In a robot gripper, a gear motor drives an upright worm. This part joins the motor, the worm's lower bearing and the casing. Datum: centre of the motor's upper face, z up.

- Motor: pilot 16 mm across and 1.5 mm high; two M3 threads, 6 mm deep, at y = ±13 mm.
- Worm bush: 12 mm outside, 7 mm long with a flange 18 mm across and 1 mm thick. The flange's underside lies at z = 9.5 mm. It must be in line with the motor.
- Two casing halves meet at y = 0. Their guide is 22.04 mm wide, with floors at y = ±19 mm and a roof at z = 9.5 mm; its upper corners have a 3.1 mm radius.
- Two M3 screws enter through each floor, at x = ±6.5 mm, z = 4.75 mm.
- 3 Nm of motor torque, and 1,140 N downward if the fingers jam on opening.
- 60 a year.

The worm runs true only if its bush and the motor share one axis. I mill a plain 6061 block and cut the motor's pilot seat and the 12 mm bush bore in the same set-up.

The block is 22 × 38 × 9.5 mm and fills the guide. Its two long upper edges are bevelled by 3 mm to clear the guide's round corners. The pilot seat is 2 mm deep, so the motor meets the block's face and not the floor of the seat.

The motor screws go in from above, with heads seated 4.5 mm deep, so that they stay below the guide's roof. At 1 kN each and a friction of 0.15 they resist 2 × 1,000 × 0.15 × 0.013 = 3.9 Nm.

Each end has two M3 threads, 6.5 mm deep. Four screws at 3 kN hold 1,800 N by friction, more than the jammed worm's thrust.

CAD program (FreeCAD, mm):

```python
"""Gear block. It carries the motor on its underside and the worm's lower bush on top."""

import math
import FreeCAD as App
import Part
from FreeCAD import Vector

SLIP = 0.04
PITCH = {2: 0.4, 3: 0.5, 4: 0.7, 5: 0.8, 6: 1, 8: 1.25, 12: 1, 19: 0.5}
CLEAR = {2: 2.4, 3: 3.4, 4: 4.5, 5: 5.5, 8: 9}
SINK_D = 6  # counterbore for an M3 head
CASE_PLAY = 0.5
BLOCK_SCREW_X = 6.5
MOTOR_Z = 33
MOTOR_PILOT = (16, 1.5)
MOTOR_PCD = 26
BLOCK, BLOCK_EDGE, BLOCK_SINK, BLOCK_THREAD = (22, 38, 9.5), 3, 4.5, 6.5
LOWER_BUSH = (10, 12, 18, 7)


def cos(angle):
    return math.cos(math.radians(angle))


def sin(angle):
    return math.sin(math.radians(angle))


def polar(r, angle):
    return r * cos(angle), r * sin(angle)


def pair(x, y):
    return [(x, y), (-x, y)]


DOWN = Vector(0, 0, -1)


def ring_of(pcd, angles, z=0):
    """Places on a bolt circle; angles may be a count."""
    angles = [k * 360 / angles for k in range(angles)] if isinstance(angles, int) else angles
    return [Vector(*polar(pcd / 2, a), z) for a in angles]


def drilled(d, depth, place, direction=DOWN):
    return Part.makeCylinder(d / 2, depth, place, direction)


def tapped(m, depth, place, direction=DOWN):
    """A blind thread; its core hole goes on for four pitches."""
    return [
        drilled(m, depth, place, direction),
        drilled(m - PITCH[m], depth + 4 * PITCH[m], place, direction),
    ]


def block_screws():
    return pair(BLOCK_SCREW_X, MOTOR_Z + BLOCK[2] / 2)


def block_threads():
    return [
        (Vector(x, side * BLOCK[1] / 2, z - MOTOR_Z), Vector(0, -side, 0))
        for x, z in block_screws()
        for side in (1, -1)
    ]


def motor_screws(z=0):
    return ring_of(MOTOR_PCD, (90, 270), z)


def block_outline():
    corners = [(-1, -1), (1, -1), (1, 1), (-1, 1)]
    x, y, r = BLOCK[0] / 2, BLOCK[1] / 2, 1
    edges = []
    for k, (i, j) in enumerate(corners):
        centre = Vector(i * (x - r), j * (y - r), 0)
        start = 180 + 90 * k
        arc = [centre + Vector(*polar(r, start + a), 0) for a in (0, 45, 90)]
        i, j = corners[(k + 1) % 4]
        following = Vector(i * (x - r), j * (y - r), 0) + Vector(*polar(r, start + 90), 0)
        edges.append(Part.Arc(*arc).toShape())
        edges.append(Part.LineSegment(arc[2], following).toShape())
    return Part.Face(Part.Wire(edges))


wide, long, high = BLOCK
block = block_outline().extrude(Vector(0, 0, high))

cuts = []
for x, z in pair(wide / 2, high):
    diamond = Part.makePolygon([
        Vector(x + BLOCK_EDGE, -long, z),
        Vector(x, -long, z + BLOCK_EDGE),
        Vector(x - BLOCK_EDGE, -long, z),
        Vector(x, -long, z - BLOCK_EDGE),
        Vector(x + BLOCK_EDGE, -long, z),
    ])
    cuts.append(Part.Face(diamond).extrude(Vector(0, 2 * long, 0)))
cuts.append(Part.makeCylinder((MOTOR_PILOT[0] + SLIP) / 2, MOTOR_PILOT[1] + CASE_PLAY))
cuts.append(Part.makeCylinder(LOWER_BUSH[1] / 2, high))
for place in motor_screws(high):
    cuts.append(drilled(CLEAR[3], high, place))
    cuts.append(drilled(SINK_D, BLOCK_SINK, place))
for place, direction in block_threads():
    cuts += tapped(3, BLOCK_THREAD, place, direction)

for tool in cuts:
    block = block.cut(tool)

result = block.removeSplitter()
Part.show(result)
```
